Where the wires for three motors enter a robot's arm housing, they pass through a metal sleeve with a 48 mm bore, 18 mm deep. The sleeve is filled on the harness bench: first your plug, then at least 6 mm of liquid sealing compound on top of it.

The plug has to hold two bundles in place, one of 13.5 mm (power) and one of 9 mm (signal), well apart so that compound flows between them. It must also keep the compound from running out until it sets. The connectors are already on the wires and are larger than the bundles.

The finished entry should reach IP67, with oil and coolant about. Yearly need: 1,500.

The compound does the sealing, so this piece only has to grip and dam. With 6 mm kept for the compound, 12 mm of the sleeve's depth is left, and the plug uses all of it.

It is 49 mm across for a 48 mm bore. That 1 mm of squeeze holds it in the sleeve and presses it round the wires.

The bores are 13.5 and 9 mm, each centred 11 mm from the middle on opposite sides. This leaves 10.75 mm of rubber between them and at least 6.75 mm to the rim. A slit runs from each bore to the rim, so the plug goes on sideways behind the connectors; the squeeze presses the slits shut.

The slits are blade cuts, made after moulding, and take out no rubber; the model has them 0.01 mm wide to show their place. Moulded slits of 1.5 mm would narrow but not close: a full power bundle has a girth of 42.4 mm, and the rubber round it would measure only 40.9 mm. Up to 1.5 mm would stay open beside the wires, and the liquid would run out there.

The rubber cannot reach the gaps between the round wires of each bundle. On the harness bench these are stopped with a non-sag grade of the compound, pressed in between the wires at the plug, before the rest is poured.

NBR suits the oil. The shape is constant along its length, so it is compression moulded in a simple two-part mould.

The model, in FreeCAD:

```python
"""Grommet."""

import math
import FreeCAD as App
import Part
from FreeCAD import Vector

Z = Vector(0, 0, 1)
CENTRE = Vector(0, 0, 0)

GROMMET_LENGTH = 12
SLIT = 0.01  # a blade cut, made after moulding: it takes out no rubber, and has this width only to show its place
GROMMET_BORES = {"power": ((0, -11), 13.5), "signal": ((0, 11), 9)}
SLEEVE_BORE = 48

d = SLEEVE_BORE + 1
bores = GROMMET_BORES.values()

# turned so that the cylinder's seam falls in a slit
piece = Part.makeCylinder(d / 2, GROMMET_LENGTH).rotated(CENTRE, Z, 90)
for (u, v), bore in bores:
    at = Vector(u, v, 0)
    piece = piece.cut(Part.makeCylinder(bore / 2, GROMMET_LENGTH, at))
    slit = Part.makeBox(d / 2, SLIT, GROMMET_LENGTH, Vector(0, -SLIT / 2, 0))
    slit = slit.rotated(CENTRE, Z, math.degrees(math.atan2(v, u))).translated(at)
    piece = piece.cut(slit)

result = piece
Part.show(result)
```
